- Positions two Hall sensors beside a turning magnet disc, so that their signals stay a quarter period apart.
- Datum: the top of a 1 mm circuit board; radii from the motor's axis.
- Disc: 14 mm across, 24 poles, from 5.2 to 9.2 mm above the board.
- Sensors: bodies 4 by 3 by 1.5 mm, with the two corners on the sensing side bevelled. Each is centred at radius 8.35 mm, 26.25° either side of a centre line, from 5.7 to 8.7 mm up. Three legs at 1.27 mm pitch run straight down into the board.
- Board: two 1.2 mm holes at radius 9.15 mm, 55° either side of the same line. The motor's plastic base has 1.35 mm holes 1 mm below the board.
- A cap leaves a radius of 10.0 mm.
- Indoors; 50,000 a year.

A pole is 15° wide, so a quarter period is only 7.5° of rotation. A sensor on bare legs that leans by 0.3 mm is already 2° off. I put each body in a pocket with 0.05 mm of play, which at 8.35 mm radius is 0.34°, about a twentieth of a quarter period.

Each pocket is a dovetail, open toward the disc. It holds the sensor by its bevelled corners, so no plastic takes up the 0.6 mm gap to the magnet. It is 2.6 mm deep, with a chamfered mouth, and the sensor drops in from above. Below it a way, 3.4 mm wide, lets the legs through.

The two posts, 5.6 mm wide, stand on a curved foot, 1 mm thick. Two 1.3 mm pegs press into the board and reach 0.8 mm into the base, which ties the sensors to the motor's axis.

It is moulded in PA6. The core reaches up the leg ways to form the pockets' undersides, so no slides are needed.

The model, in FreeCAD:

```python
"""Sensor holder. It stands on the board at z = 0, and sets the sensors' height, gap and phase. Its pegs pass through the board into the base."""

import math
import FreeCAD as App
import Part
from FreeCAD import Vector

BODY_D = 25
LEAD_IN = 0.3
PLASTIC_DRAFT = 0.75
MOULDED_PRESS = 0.1
PLATE_T = 4.5
SLEEVE_L = 12
REAR_PLATE_AT = PLATE_T + SLEEVE_L
MOTOR_AT = REAR_PLATE_AT + PLATE_T
CAN_L = 30.8
ROTOR_SHAFT_END = 64
BASE_AT = MOTOR_AT + CAN_L
BASE_H = 2
BOARD_AT = BASE_AT + BASE_H
BOARD_T = 1
DISC_D, DISC_T = 14, 4
DISC_POLES = 24
HALL_ANGLES = [180 + way * 7 * 90 / DISC_POLES for way in (-1, 1)]  # in quadrature
HALL_W = 4
HALL_H = 3
HALL_T = 1.5
HALL_GAP = 0.6
HALL_LEG = 0.4
HALL_R = DISC_D / 2 + HALL_GAP + HALL_T / 2
HALL_AT = ROTOR_SHAFT_END - (DISC_T + HALL_H) / 2
HOLDER_R, HOLDER_FOOT_W, HOLDER_FOOT_T, HOLDER_ARC, HOLDER_POST_W = 9.95, 1.6, 1, 124, 5.6
POCKET_DEPTH, POCKET_PLAY, LEG_WAY_W, LEG_WAY_PLAY = 2.6, 0.05, 3.4, 0.3
POCKET_Z = HALL_AT - BOARD_AT - BOARD_T
PEG_HOLE_D, PEG_L, PEG_R, PEG_ANGLES = 1.2, 2.8, 9.15, (125, 235)

Z = Vector(0, 0, 1)


def tan(degrees):
    return math.tan(math.radians(degrees))


def polar(radius, degrees):
    return radius * math.cos(math.radians(degrees)), radius * math.sin(math.radians(degrees))


def around(shape, radius, angles):
    """Copies of a shape on a circle, each with its x pointing outward."""
    places = [App.Placement(Vector(*polar(radius, angle), 0), App.Rotation(Z, angle)) for angle in angles]
    return [shape.transformed(place.toMatrix()) for place in places]


def outline(points, z):
    corners = [Vector(x, y, z) for x, y in points]
    return Part.makePolygon(corners + corners[:1])


def drafted_key(width, reach, height):
    """A bar from the axis along +x, its sides drafted inward going up."""
    wires = []
    for z in (0, height):
        inset = z * tan(PLASTIC_DRAFT)
        x0, x1, y = inset, reach - inset, width / 2 - inset
        wires.append(outline([(x0, -y), (x1, -y), (x1, y), (x0, y)], z))
    return Part.makeLoft(wires, True, True)


def hall_outline(z, play=0, inset=0):
    """A sensor's body from above; the sensing face looks along -x."""
    x = (HALL_T + play) / 2 - inset
    y = (HALL_W + play) / 2 - inset
    c = HALL_T / 2 - (2 - math.sqrt(2)) * inset  # the chamfer's leg, all sides inset alike
    points = [(-x + c, -y), (x, -y), (x, y), (-x + c, y), (-x, y - c), (-x, -y + c)]
    return outline([(HALL_R + px, py) for px, py in points], z)


def leg_way():
    return drafted_key(LEG_WAY_W, HALL_R + HALL_LEG / 2 + LEG_WAY_PLAY, POCKET_Z)


def holder_post():
    """The post on +x: a dovetail pocket takes the sensor's body, over a way for its legs. Both are open toward the disc."""
    top, inside = POCKET_Z + POCKET_DEPTH, HALL_R - HALL_T / 2
    lean = top * tan(PLASTIC_DRAFT)
    ring = Part.makeCone(HOLDER_R, HOLDER_R - lean, top).cut(Part.makeCone(inside - lean, inside, top))
    ring.rotate(Vector(0, 0, 0), Z, 180)  # keeps the seam off the post
    post = ring.common(drafted_key(HOLDER_POST_W, BODY_D, top))

    pocket = Part.Face(hall_outline(POCKET_Z, POCKET_PLAY)).extrude(Vector(0, 0, POCKET_DEPTH))
    lead_in = Part.makeLoft(
        [hall_outline(top - LEAD_IN, LEAD_IN, LEAD_IN * tan(30)), hall_outline(top, LEAD_IN)], True, True
    )
    window_w = HALL_W - HALL_T + LEAD_IN
    window = Part.makeBox(HALL_R, window_w, POCKET_DEPTH, Vector(0, -window_w / 2, POCKET_Z))
    for tool in (pocket, lead_in, window, leg_way()):
        post = post.cut(tool)
    return post.removeSplitter()


peg = (PEG_HOLE_D + MOULDED_PRESS) / 2

foot = Part.makeCylinder(HOLDER_R, HOLDER_FOOT_T, Vector(0, 0, 0), Z, HOLDER_ARC)
foot = foot.cut(Part.makeCylinder(HOLDER_R - HOLDER_FOOT_W, HOLDER_FOOT_T))
foot.rotate(Vector(0, 0, 0), Z, 180 - HOLDER_ARC / 2)
groove_w = HOLDER_POST_W - LEAD_IN
groove = Part.makeBox(BODY_D, groove_w, HOLDER_FOOT_T, Vector(0, -groove_w / 2, 0))
for tool in around(groove, 0, HALL_ANGLES):
    foot = foot.cut(tool)

posts = around(holder_post(), 0, HALL_ANGLES)

pin = Part.makeCylinder(peg, PEG_L - LEAD_IN, Vector(0, 0, LEAD_IN - PEG_L))
pin = pin.fuse(Part.makeCone(peg - LEAD_IN, peg, LEAD_IN, Vector(0, 0, -PEG_L))).removeSplitter()
pegs = around(pin, PEG_R, PEG_ANGLES)

result = foot.multiFuse(posts + pegs).removeSplitter()
Part.show(result)
```
